In a telescopic camera mast the middle tube slides up inside the outer one. The piston closes the middle tube's lower end, guides it, and passes on the push of the lifting nut. Zero is that tube end, up positive.

- Middle tube: bore 65.65 mm, two 3.4 mm holes at +6, on the ±y sides.
- Outer tube: bore 78.35 mm, anodised aluminium like the other.
- Lifting nut: axis at x = −8, body 24 mm across and 20 long, entering from below. Its flange seats at −8, with 3.4 mm holes at y = ±17.
- A spiral cable, 14 mm across, passes at x = +15.

The drive pushes with up to 500 N at 10 mm/s. A zoom camera rides on top, so the guide may not rattle anywhere between −20 and 69 °C. No grease. The stroke is 200 mm. Sixty a year.

Metal would scrape the anodised bore, so the piston is acetal. But acetal grows: 77.75 mm gains about 0.33 mm on the tube when 49 K hotter. A close fit would jam, and a free one rattles.

I separate the two jobs. The body is 77.75 mm, 0.3 clear all round, and never has to fit closely. The guiding is done by a PTFE tape, 4 × 1.5 mm, pressed outward by a 3 mm O-ring in a groove 4.15 wide with a 70.07 mm root. The O-ring is squeezed by 12% and follows the bore hot or cold.

The upper part, 65.35 mm across and 12 high, plugs into the middle tube and takes M3 screws through its two holes. The head is 8 mm thick, which puts the nut's flange at its height. The nut pushes on that face, so its two M3 threads only hold it there. Holes of 24.2 and 16 mm pass the nut and the cable. The body is turned, then the holes are milled.

CAD program (build123d, mm):

```python
"""Lower mast piston."""

import math
from functools import cache
from build123d import *

UP = (0, 0, 1)
DOWN = (0, 0, -1)
TUBE_PLAY = 0.3
PITCH = {2: 0.4, 2.5: 0.45, 3: 0.5, 4: 0.7, 5: 0.8, 6: 1, 8: 1.25, 12: 1.5}
OUTER_TUBE = (82.55, 6, 324)
MIDDLE_TUBE = (69.85, 53, 360)
MAST_WALL = 2.1
SCREW_OFFSET = -8
COIL_OFFSET = 15
PISTON_SCREW = 6
NUT_SCREWS = [(0, -17), (0, 17)]
GUIDE_TAPE = (1.5, 4)
TAPE_CORD = 3
TAPE_SQUEEZE = 0.12
TAPE_GROOVE = 4.15


def polar(radius, angles, centre=(0, 0)):
    return [(centre[0] + radius * math.cos(math.radians(a)), centre[1] + radius * math.sin(math.radians(a))) for a in angles]


HANGING = (Align.CENTER, Align.CENTER, Align.MAX)


def facing(points, out):
    return [Location(Plane(point, z_dir=out)) for point in points]


def drill(points, out, diameter, depth, lead_in=0):
    with Locations(*facing(points, out)):
        Cylinder(diameter / 2, depth, align=HANGING, mode=Mode.SUBTRACT)
        if lead_in:
            Cone(diameter / 2, diameter / 2 + lead_in, lead_in, align=HANGING, mode=Mode.SUBTRACT)


def tap(points, out, size, depth):
    """A blind tapped hole; the tap drill runs on two pitches past the thread."""
    drill(points, out, size, depth)
    blind(points, out, round(size - PITCH[size] + 0.001, 1), depth + 2 * PITCH[size])


def blind(points, out, diameter, depth):
    drill(points, out, diameter, depth)
    with Locations(*[spot * Pos(0, 0, -depth) for spot in facing(points, out)]):
        Cone(0, diameter / 2, diameter / 2 / math.tan(math.radians(59)), align=HANGING, mode=Mode.SUBTRACT)


def outline(corners, plane=Plane.XY):
    """A closed outline through corners (x, y) or (x, y, radius)."""
    with BuildSketch(plane) as sketch:
        with BuildLine():
            Polyline(*[corner[:2] for corner in corners], close=True)
        make_face()
        for x, y, radius in (corner for corner in corners if len(corner) == 3):
            fillet(sketch.vertices().sort_by_distance((x, y, 0))[0], radius)
    return sketch.sketch


def half_section(*corners):
    """The section of a turned piece through corners (diameter, z) or (diameter, z, chamfer)."""
    spots, points = [Vector(corner[0] / 2, corner[1]) for corner in corners], []
    for k, (corner, spot) in enumerate(zip(corners, spots)):
        neighbours = (spots[k - 1], spots[(k + 1) % len(spots)])
        points += [spot + (other - spot).normalized() * corner[2] for other in neighbours] if len(corner) == 3 else [spot]
    return outline([(point.X, point.Y) for point in points], Plane.XZ)


def radial(diameter, z, angles):
    """Points round a cylinder, each with its outward direction."""
    return [([(x * diameter / 2, y * diameter / 2, z)], (x, y, 0)) for x, y in polar(1, angles)]


def tape_root(outer):
    return round(outer[0] - 2 * (MAST_WALL + GUIDE_TAPE[0] + (1 - TAPE_SQUEEZE) * TAPE_CORD), 2)


def mast_piston(tube, outer):
    """An O-ring in its groove presses a PTFE tape onto the tube round it, hot or cold."""
    guide, plug = outer[0] - 2 * MAST_WALL - 2 * TUBE_PLAY, tube[0] - 2 * MAST_WALL - TUBE_PLAY  # acetal grows 0.3 in the heat
    root, low, high = tape_root(outer), -4 - TAPE_GROOVE / 2, -4 + TAPE_GROOVE / 2
    with BuildPart() as piston:
        revolve(half_section((0, -8), (guide, -8, 0.5), (guide, low), (root, low), (root, high), (guide, high), (guide, 0, 0.5), (plug, 0), (plug, 12, 1), (0, 12)))
        drill([(SCREW_OFFSET, 0, 12)], UP, 24.2, 20)
        drill([(COIL_OFFSET, 0, 12)], UP, 16, 20)
        tap([(SCREW_OFFSET + x, y, -8) for x, y in NUT_SCREWS], DOWN, 3, 8)
        for points, out in radial(plug, PISTON_SCREW, (90, 270)):
            tap(points, out, 3, 9)
    return piston.part


@cache
def make_lower_mast_piston():
    return mast_piston(MIDDLE_TUBE, OUTER_TUBE)


result = make_lower_mast_piston()
```
